Each battery pack in a robotic mower must be held down without rattling, also when the machine is turned over to change its blade. The pack weighs 750 g and its top is 132 × 70 mm, with the long edges rounded to 8 mm; 4 mm above it end three parallel ribs of a plastic tray, 1.8 mm thick, which run lengthwise from 57.5 mm on one side of the pack's centre to 36.5 mm on the other, at −12, +6 and +24 mm across, while two cross ribs end 6.5 mm above the pack. Design the part that fills this gap in a dry housing and takes up the tolerances of pack and tray; 8,000 a year.

The gap is 4 mm, and both pack and tray vary, so the filler has to be soft. Foam 6 mm thick is squeezed by 2 mm under the three lengthwise ribs. It still presses if the gap opens by a millimetre, and it passes 0.5 mm below the cross ribs.

Turned over, the pack hangs on the ribs with 0.75 × 9.81 = 7.4 N. Their tips offer 3 × 94 × 1.8 = 508 mm², so the foam must press back with 0.015 MPa to carry the weight. A soft seat foam, with some 0.004 MPa, would let the pack sink. Sponge also takes a set under a lasting squeeze, and may lose half its pressure over the years. A closed-cell EPDM sponge with 0.05 MPa at a quarter's squeeze will do: with the gap a millimetre wider it gives about 0.05 × (1/6) / (1/4) = 0.033 MPa when new, and half of that is still 0.017 MPa.

The pad is 100 × 48 mm. That covers the 94 mm ribs with 3 mm to spare at each end, and the outer ribs with 8 and 4 mm. Covering the whole pack would only use more foam.

A plain rectangle with 4 mm corners is cut from sheet on a steel-rule die, with no holes. It is glued to the pack, so it can't wander while the tray is lowered.

The part in FreeCAD (millimetres):

```python
"""Pack foam.

The origin is the middle of the glued face. On the pack's top it lies 10.5 mm from the pack's centre toward the
ribs' 57.5 mm end, and 4 mm toward the +24 mm rib, which is the outer one in the mower on either pack.
"""

import FreeCAD as App
import Part
from FreeCAD import Vector

FOAM_T = 6

foam = Part.makeBox(100, 48, FOAM_T, Vector(-50, -24, 0))
foam = foam.makeFillet(4, [e for e in foam.Edges if e.BoundBox.ZLength > FOAM_T / 2])

result = foam
Part.show(result)
```
